Thirty-five suction cups hang from this piece of a palletizing gripper, and it forms the floor of the vacuum chamber.

The chamber's lid above it measures 328 × 236 mm with 7 mm corners, and seals on a flat foam sheet. The cups' fittings have G1/4 threads that reach 12 mm past their sealing washers, which are 18.5 mm across. They stand seven by five at 46 mm, centred, the seven along the length. Nothing may stand above the upper face.

Twenty M5 screws pass from below into the lid: at x = ±157 with y = 0, ±55 and ±110; at y = ±110 with x = ±31.4 and ±94.2; and at (0, ±69).

The load is 25 kg, and one cup can pull up to 83 N on a smooth sheet. Vacuum 60 kPa; 150 a year.

Both faces seal, the upper one on foam and the lower one on 35 washers, so both are milled flat. The plate is 6061-T6, anodised, because it hangs at the end of an arm.

Its thickness follows from the fittings. At 12 mm their threads end flush with the upper face, so they can't cut the foam, and each has about seven full turns of thread, after the relief at its root. That is ample for 83 N.

The ports are tapped G1/4 right through, in a jig. A through thread needs no run-out at the bottom, and air passes straight up through the fitting. The screws only pass through, in 5.5 mm holes, and find their thread in the lid. The outline matches the lid's, so the edges of the closed manifold are flush and gather no dust.

The part in CadQuery (millimetres):

```python
"""Valve plate."""

import cadquery as cq

G14 = 13.16
CUP_PITCH = 46
MANIFOLD, CORNER = (328, 236), 7
VALVE_PLATE = 12
PLATE_SCREWS = [(62.8 * (i - 2.5), 55 * (j - 2)) for i in range(6) for j in range(5) if i in (0, 5) or j in (0, 4)] + [(0, -69), (0, 69)]

result = (
    cq.Workplane("XY")
    .box(*MANIFOLD, VALVE_PLATE, centered=(True, True, False))
    .edges("|Z")
    .fillet(CORNER)
    .faces(">Z")
    .workplane()
    # cup ports
    .rarray(CUP_PITCH, CUP_PITCH, 7, 5)
    .hole(G14)
    # plate screws
    .pushPoints(PLATE_SCREWS)
    .hole(5.5)
)
```
